In the direct-drive motor of a cargo drone's rotor, this piece holds the windings and both shaft bearings on a flat deck, and it passes 35 N m of torque, 520 N of thrust and a reversing moment of 50 N m. With heights from the deck's face, the deck has a recess of 42.05 mm, 4 deep, whose floor supports a 6003 bearing (35 x 10), and clearance holes for M5 from below at ±18.5 by ±18.5; a 6903 bearing (30 x 7) starts at 39 mm under a wave spring 1.6 mm high and 29.6 across, and the stator, bore 96, stands from 17 to 42 mm. Cooling air must pass up through the middle, a turning hub 36 mm across comes down to 51 mm on a shaft that is 22 mm across above the 6903, and 800 are made a year.

Both bearing seats must share one axis, so they are turned in one piece of 6061. The bearings' middles lie 41.5 mm apart, and 50 N m loads each with 1.2 kN.

A 42 mm pilot centres the piece in the deck. Its foot stops 0.2 mm short of the recess floor, so that the neck lands on the deck's face. The lower bearing's outer ring lies between that floor and a shoulder 6 mm above the face. This leaves 10 mm, and a 6003 may be up to 0.12 mm narrower, so the four screws alone don't surely clamp it. Its seat is slightly tight, at 34.98 mm, but the aluminium loses that grip when some 50 °C warmer. The ring is therefore set in its seat with bearing retaining compound, which 520 N loads with only about 0.5 MPa. The upper seat is 30.01 mm, so its bearing can slide under the spring, which a 2 mm lip holds from above.

The stator is glued on a rim of 95.9 mm above a small flange. At 35 N m the glue sees about 0.1 MPa, so the rim can be some 3 mm thick, on four spokes of 7 mm with air between them. Below, the neck is milled back to a core of 44 mm with four lobes 12 mm wide, just enough for the M5 threads. The nose ends at 49.6 mm, 1.4 mm under the turning hub.

The part in FreeCAD (millimetres):

```python
"""Stator carrier. The deck's face lies at z = 47."""

import FreeCAD as App
import Part
from FreeCAD import Vector

GLUE = 0.1
LEAD_IN = 0.5
PITCH = {3: 0.5, 4: 0.7, 5: 0.8, 6: 1, 8: 1.25}
CORE = {3: 2.5, 4: 3.3, 5: 4.2, 6: 5, 8: 6.8}
RUN_OUT = 2  # pitches of core hole under a blind thread
BLEND = 5.5  # corner radius of the milled windows
DECK_Z = 33
DECK_T = 14
DECK_TOP = DECK_Z + DECK_T
PILOT_RELIEF = 0.2
STATOR_BORE = 96
STATOR_Z = 64
STATOR_H = 25
BEARING_D = 35
BEARING_W = 10
TOP_BEARING_D, TOP_BEARING_W, SPACER_L = 30, 7, 33  # 6903, which floats
WAVE_BORE = 25
WAVE_H = 1.6
PILOT_D, PILOT_H, CARRIER_NECK_D, CARRIER_NOSE_D, CARRIER_LIP = 42, 4, 64, 36, 2
BEARING_Z = DECK_TOP - PILOT_H
TOP_BEARING_Z = BEARING_Z + BEARING_W + SPACER_L
BEARING_TOP = TOP_BEARING_Z + TOP_BEARING_W
CARRIER_SCREWS = [(x, y) for x in (-18.5, 18.5) for y in (-18.5, 18.5)]
WINDOW_RADII = (19, 45)
WINDOW_Z = 61
SPOKE_W = 7
CARRIER_THREAD = 13
NECK_CORE_R, NECK_LOBE_W = 22, 12  # the neck is cut back between its four screws
BEARING_SEAT_D = BEARING_D - 0.02  # the ring is set in it with retaining compound
TOP_SEAT_D = TOP_BEARING_D + 0.01
Z = Vector(0, 0, 1)


def holes(body, points, way, d, depth):
    """Holes that open toward way."""
    return body.cut([Part.makeCylinder(d / 2, depth, p, -way) for p in points])


def tapped(body, points, way, size, depth):
    body = holes(body, points, way, size, depth)
    return holes(body, points, way, CORE[size], depth + RUN_OUT * PITCH[size])


def on(points, z):
    return [Vector(x, y, z) for x, y in points]


def turned(*profile):
    points = [Vector(r, 0, z) for r, z in profile]
    face = Part.Face(Part.makePolygon(points + points[:1]))
    return face.revolve(Vector(0, 0, 0), Z, 360)


CARRIER_FOOT, CARRIER_FLANGE_Z, CARRIER_TOP = BEARING_Z + PILOT_RELIEF, STATOR_Z - 2, BEARING_TOP + WAVE_H + CARRIER_LIP
CARRIER_PROFILE = (
    (BEARING_SEAT_D / 2 + LEAD_IN, CARRIER_FOOT), (PILOT_D / 2 - LEAD_IN, CARRIER_FOOT), (PILOT_D / 2, CARRIER_FOOT + LEAD_IN), (PILOT_D / 2, DECK_TOP),
    (CARRIER_NECK_D / 2, DECK_TOP), (CARRIER_NECK_D / 2, CARRIER_FLANGE_Z), (STATOR_BORE / 2 + 2, CARRIER_FLANGE_Z), (STATOR_BORE / 2 + 2, STATOR_Z),
    ((STATOR_BORE - GLUE) / 2, STATOR_Z), ((STATOR_BORE - GLUE) / 2, STATOR_Z + STATOR_H - 1), ((STATOR_BORE - GLUE) / 2 - 1, STATOR_Z + STATOR_H),
    (CARRIER_NOSE_D / 2, STATOR_Z + STATOR_H), (CARRIER_NOSE_D / 2, CARRIER_TOP), (WAVE_BORE / 2, CARRIER_TOP), (WAVE_BORE / 2, BEARING_TOP + WAVE_H),
    (TOP_SEAT_D / 2, BEARING_TOP + WAVE_H), (TOP_SEAT_D / 2, BEARING_Z + BEARING_W + LEAD_IN), (TOP_SEAT_D / 2 + LEAD_IN, BEARING_Z + BEARING_W),
    (BEARING_SEAT_D / 2, BEARING_Z + BEARING_W), (BEARING_SEAT_D / 2, CARRIER_FOOT + LEAD_IN))

carrier = turned(*CARRIER_PROFILE)
for low, high, core, spoke in ((WINDOW_Z, CARRIER_TOP, WINDOW_RADII[0], SPOKE_W), (DECK_TOP, WINDOW_Z, NECK_CORE_R, NECK_LOBE_W)):
    base = Vector(0, 0, low)
    windows = Part.makeCylinder(WINDOW_RADII[1], high - low, base).cut(Part.makeCylinder(core, high - low, base))
    windows = windows.rotated(Vector(0, 0, 0), Z, 45)  # the seams fall within a spoke
    for angle in (45, -45):
        bar = Part.makeBox(STATOR_BORE, spoke, high - low, Vector(-STATOR_BORE / 2, -spoke / 2, low))
        windows = windows.cut(bar.rotated(Vector(0, 0, 0), Z, angle))
    for window in windows.Solids:
        corners = [e for e in window.Edges
                   if e.BoundBox.ZLength > 1 and abs(abs(e.CenterOfMass.x) - abs(e.CenterOfMass.y)) < spoke]
        carrier = carrier.cut(window.makeFillet(BLEND, corners))
carrier = tapped(carrier, on(CARRIER_SCREWS, DECK_TOP), -Z, 5, CARRIER_THREAD)

result = carrier.removeSplitter()
Part.show(result)
```
